- One at each end of a motor's rotor. It backs the lamination pack, stops the magnets endways and gives metal to drill away for balancing.
- Shaft seat: steel, 42.05 mm in diameter. It must stay tight at 110 °C.
- Magnets: their backs lie 42.5 mm from the axis, at the face of the pack.
- It must not short the magnets' field at the rotor's ends.
- Room: 4.5 mm along the shaft at each end, inside a stator bore of 98 mm. The shaft's shoulder is cut to suit.
- Speed 3,200 rpm.
- Two per motor, so 6,000 a year.

Ordinary steel would lead the magnets' field round the ends, so the plate is stainless 304, which is practically non-magnetic. It is a flat ring, laser-cut from 3.04 mm sheet. Only the bore is turned, because only the bore needs a fit.

The outside is 90 mm. That overlaps the magnets' ends by 2.5 mm at the middle of each and stays 4 mm clear of the stator's bore all round.

The bore is 42 mm with a tolerance of -0.02 to 0, so it is 0.05 to 0.07 mm tight on the nominal seat. Stainless outgrows the shaft by about 0.02 mm at 110 °C, which leaves it gripping. A 0.5 mm chamfer leads it on. For balancing, an 8 mm hole through the plate at a radius of 38 mm removes 1.2 g, or about 46 g mm.

The part in build123d (millimetres):

```python
"""Balance plate."""

from build123d import *

LEAD_IN = 0.5
CORE_SEAT_D = 42
BALANCE_D, BALANCE_T = 90, 3.04


def chamfered(steps):
    """Turns steps (diameter, z) or (diameter, z, chamfer) into the corners (radius, z) of a turned contour."""
    points, corners = [Vector(s[0] / 2, s[1]) for s in steps], []
    for k, (step, p) in enumerate(zip(steps, points)):
        if len(step) > 2:
            corners += [p + (q - p).normalized() * step[2] for q in (points[k - 1], points[(k + 1) % len(points)])]
        else:
            corners.append(p)
    return [(p.X, p.Y) for p in corners]


def half_section(steps):
    """The half section of a turned piece, in the XZ plane."""
    with BuildSketch(Plane.XZ) as section:
        with BuildLine():
            Polyline(chamfered(steps), close=True)
        make_face()
    return section.sketch


with BuildPart() as plate:
    revolve(half_section([(CORE_SEAT_D, 0, LEAD_IN), (BALANCE_D, 0), (BALANCE_D, BALANCE_T), (CORE_SEAT_D, BALANCE_T)]), Axis.Z)

result = plate.part
```
